- Top fitting of a suspension insulator. It grips a porcelain head and hangs from the ball of the unit above.
- Datum: underside of that ball when seated, on the axis.
- Ball: 32.4 mm across, 12.6 high, 16.3 shank, upper face a 23 mm sphere with a 3 mm fillet into the shank. It enters from the side and must swing.
- Socket limits: neck slot 19.2 to 20.8, entry 17 to 18.6 high, inside at least 34.5 wide and 25 high.
- Porcelain head: 73 mm across plus 0.75 mm grit a side, top 20.4 below datum, corner radius 21. Its shed starts 76 below and slopes away at 9 degrees. Mortar between needs 2 mm.
- Locking clip: 7.9 mm high strip under the ball, pushed 37 mm rearward to unlock. Its hooks, 2 mm inside radius, sit 23 behind the axis and 11.5 to each side.
- 33.5 kN in service, 70 kN at failure; outdoors.
- 500,000 a year.

A side-entry socket and a bell that narrows at its mouth can't be forged, and milling them in this quantity costs too much. I cast the cap in ductile iron, parted through the axis, with cores for both hollows.

The bell turns in from 42.5 to 39.5 mm radius at the rim. Mortar bears on that lip, and a bead outside it takes the spreading force. The gritted head, about 37.3 mm in radius, still passes. The bell wall is about 4.3 mm at its thinnest, which puts 28 MPa in it at 33.5 kN. The rim stays about 2.5 mm clear of the shed.

The socket's neck is 20.2 mm, its entry 17.5 mm and its inside 25.5 mm high, with a 45 degree ramp up to the domed seat. Its lips are rounded 3 mm to clear the fillet between the ball and its shank. A rear slot 9.5 mm high narrows to 19 mm between rounded noses, which catch the clip's hooks.

CAD program (CadQuery, mm):

```python
"""Cap. Heights count from a point on the axis 146 mm (SPACING) below the underside of the seated ball."""

from math import cos, radians, sin, sqrt, tan
import cadquery as cq

SPACING = 146
SHANK_D = 16.3
BALL_H = 12.6
SEAT_R = 23
BALL_EDGE = 3
NECK_W, ROOM_W, ENTRY_H, ROOM_H = 20.2, 35.5, 17.5, 25.5
NECK_FLARE, FLARE_H, FLARE_ROUND = 9, ROOM_H + 2, 6
FLOOR_ROUND = 4.5  # eases the notch at the foot of the side walls
ENTRY_X, RAMP = 15.5, 3.5  # foot and rise of the 45 degree ramp from the entry to the seat
FLOOR = SPACING + BALL_H - ROOM_H
SLOT_W, SLOT_H, SLOT_X, SLOT_NOSE = 19, 9.5, -23, 1.9  # throat of the rear slot
FLANK_IN, FLANK_OUT, POCKET_W = 45, 90, 33  # funnel and pocket for the clip's loops
CAP_FOOT, CAP_TOP = 72, 168
BEAD_R, BEAD_Z, BEAD_ROUND = 50.5, 75.5, 2.5
BELL_R, SHOULDER_R, SHOULDER_Z, SHOULDER_ROUND = 47, 46, 116, 8
DOME = [(38, 129, 30), (0, 156)]  # radius, height, rounding
SOCKET = [(SHOULDER_Z, 29, -29.5, 23.5, 21), (CAP_TOP, 26, -24.5, 22.5, 24)]
BROW_R, SOCKET_EDGE, SOCKET_BLEND, MOUTH_EDGE = 15, 7.5, 11, 1
WALL, LIP_R, LIP_H, LIP_ROUND, ROOF_R, ROOF_ROUND = 4.5, 39.5, 14, 5, 41, 24


def sag(radius, across):
    """How far a sphere falls away at this distance from its axis."""
    return radius - sqrt(radius**2 - across**2)


SEAT_RISE = sag(SEAT_R, SHANK_D / 2)


def rounded(shape, *corners):
    """A sketch with its corners at (x, y, rounding) filleted."""
    for x, y, *rounding in corners:
        if rounding:
            corner = cq.selectors.NearestToPointSelector((x, y, 0))
            shape = shape.reset().vertices(corner).fillet(*rounding).reset()
    return shape


def outline(*corners):
    """A polygon through (x, y) or (x, y, rounding)."""
    points = [corner[:2] for corner in corners]
    return rounded(cq.Sketch().polygon([*points, points[0]]), *corners)


def turned(*corners):
    """An outline of (radius, height, rounding), revolved about z."""
    return cq.Workplane("XZ").placeSketch(outline(*corners)).revolve(360, (0, 0, 0), (0, 1, 0))


def crossing(body, *parts):
    """The edges of a body along which the skins of its parts cross."""
    skins = [part.val().Shells()[0] for part in parts]

    def on_skins(edge):
        middle = cq.Vertex.makeVertex(*edge.positionAt(0.5).toTuple())
        return all(skin.distance(middle) < 0.01 for skin in skins)

    return [edge for edge in body.edges().vals() if on_skins(edge)]


def socket_section(height):
    """The T-slot: a room under spherical lips, and the neck slot above it, flared so that the pin can tilt."""
    rise = CAP_TOP - FLOOR - ROOM_H
    flare = NECK_W / 2 + rise * tan(radians(NECK_FLARE))

    def lip(x):
        return x, height + SEAT_RISE - sag(SEAT_R, x)

    middle = (ROOM_W + NECK_W) / 4
    wire = (
        cq.Workplane("XY")
        .moveTo(-ROOM_W / 2, 0)
        .lineTo(ROOM_W / 2, 0)
        .lineTo(*lip(ROOM_W / 2))
        .threePointArc(lip(middle), lip(NECK_W / 2))
        .lineTo(NECK_W / 2, FLARE_H)
        .lineTo(flare, FLARE_H + rise)
        .lineTo(-flare, FLARE_H + rise)
        .lineTo(-NECK_W / 2, FLARE_H)
        .lineTo(*lip(-NECK_W / 2))
        .threePointArc(lip(-middle), lip(-ROOM_W / 2))
        .close()
        .val()
    )
    corners = []
    for side in (1, -1):
        corners += [
            (*lip(side * ROOM_W / 2), BALL_EDGE),
            (side * ROOM_W / 2, 0, FLOOR_ROUND),
            (side * NECK_W / 2, FLARE_H, FLARE_ROUND),
            # The lips are rounded to clear the fillet under the ball's shank
            (*lip(side * NECK_W / 2), BALL_EDGE),
        ]
    return rounded(cq.Sketch().face(wire), *corners)


def cap_outside():
    sections = [
        outline((front, -half), (front, half), (back, half, rounding), (back, -half, rounding))
        .moved(cq.Location((0, 0, height)))
        for height, half, back, front, rounding in SOCKET
    ]
    socket = cq.Workplane("XY").placeSketch(*sections).loft(ruled=True)
    socket = socket.edges(">Z").edges(">X").fillet(BROW_R)
    socket = socket.edges(">Z").edges("<X").fillet(SOCKET_EDGE)
    bell = turned(
        (0, CAP_FOOT), (BELL_R, CAP_FOOT, BEAD_ROUND), (BEAD_R, BEAD_Z, BEAD_ROUND),
        (BELL_R, 2 * BEAD_Z - CAP_FOOT, BEAD_ROUND),
        (SHOULDER_R, SHOULDER_Z, SHOULDER_ROUND), *DOME,
    )
    body = socket.union(bell)
    return body.newObject(crossing(body, socket, bell)).fillet(SOCKET_BLEND)


def bell_room():
    """The inside of the bell turns in at the rim, as a lip under the cement"""
    roof = FLOOR - WALL
    return turned(
        (0, CAP_FOOT), (LIP_R, CAP_FOOT), (LIP_R, BEAD_Z, LIP_ROUND), (BELL_R - WALL, CAP_FOOT + LIP_H, LIP_ROUND),
        (ROOF_R, roof, ROOF_ROUND), (0, roof),
    )


def rear_slot():
    """Rear slot: two rounded noses make the throat that holds the clip"""
    def ray(angle):
        return cq.Vector(cos(radians(angle)), sin(radians(angle)), 0)

    center = cq.Vector(SLOT_X, SLOT_W / 2 + SLOT_NOSE, 0)
    first, last = 270 - FLANK_OUT, 270 + FLANK_IN
    start = center + ray(first) * SLOT_NOSE
    middle = center + ray((first + last) / 2) * SLOT_NOSE
    end = center + ray(last) * SLOT_NOSE
    inner = end + ray(last + 90) * SLOT_W
    outer = start - ray(first + 90) * SLOT_W

    floor = cq.Workplane("XY", origin=(0, 0, FLOOR))
    nose = (
        floor.moveTo(start.x, start.y)
        .threePointArc((middle.x, middle.y), (end.x, end.y))
        .lineTo(inner.x, inner.y)
        .lineTo(outer.x, outer.y)
        .close()
        .extrude(SLOT_H)
    )
    pocket = floor.moveTo(-BELL_R / 2, 0).rect(BELL_R, POCKET_W).extrude(SLOT_H)
    return pocket.cut(nose).cut(nose.mirror("XZ"))


def socket_room():
    half = socket_section(ROOM_H).push([(ROOM_W / 2, 0)]).rect(ROOM_W, 4 * ROOM_H, mode="i").reset()
    room = cq.Workplane("XZ", origin=(0, 0, FLOOR)).placeSketch(half).revolve(360, (0, 0, 0), (0, 1, 0))
    # Mouth: the low entry ends in a ramp, up which a pull draws the ball into its seat
    sections = [
        socket_section(ENTRY_H + rise).moved(cq.Location((0, 0, x)))
        for x, rise in ((0, RAMP), (ENTRY_X - RAMP, RAMP), (ENTRY_X, 0), (BELL_R, 0))
    ]
    mouth = cq.Workplane("YZ", origin=(0, 0, FLOOR)).placeSketch(*sections).loft(ruled=True)
    return room.union(mouth).union(rear_slot())


outside = cap_outside()
room = socket_room()
cap = outside.cut(room)
rim = [edge for edge in crossing(cap, outside, room) if -ROOM_W / 2 <= edge.positionAt(0.5).x <= BELL_R]
cap = cap.newObject(rim).fillet(MOUTH_EDGE)
cap = cap.cut(bell_room())

result = cap
```
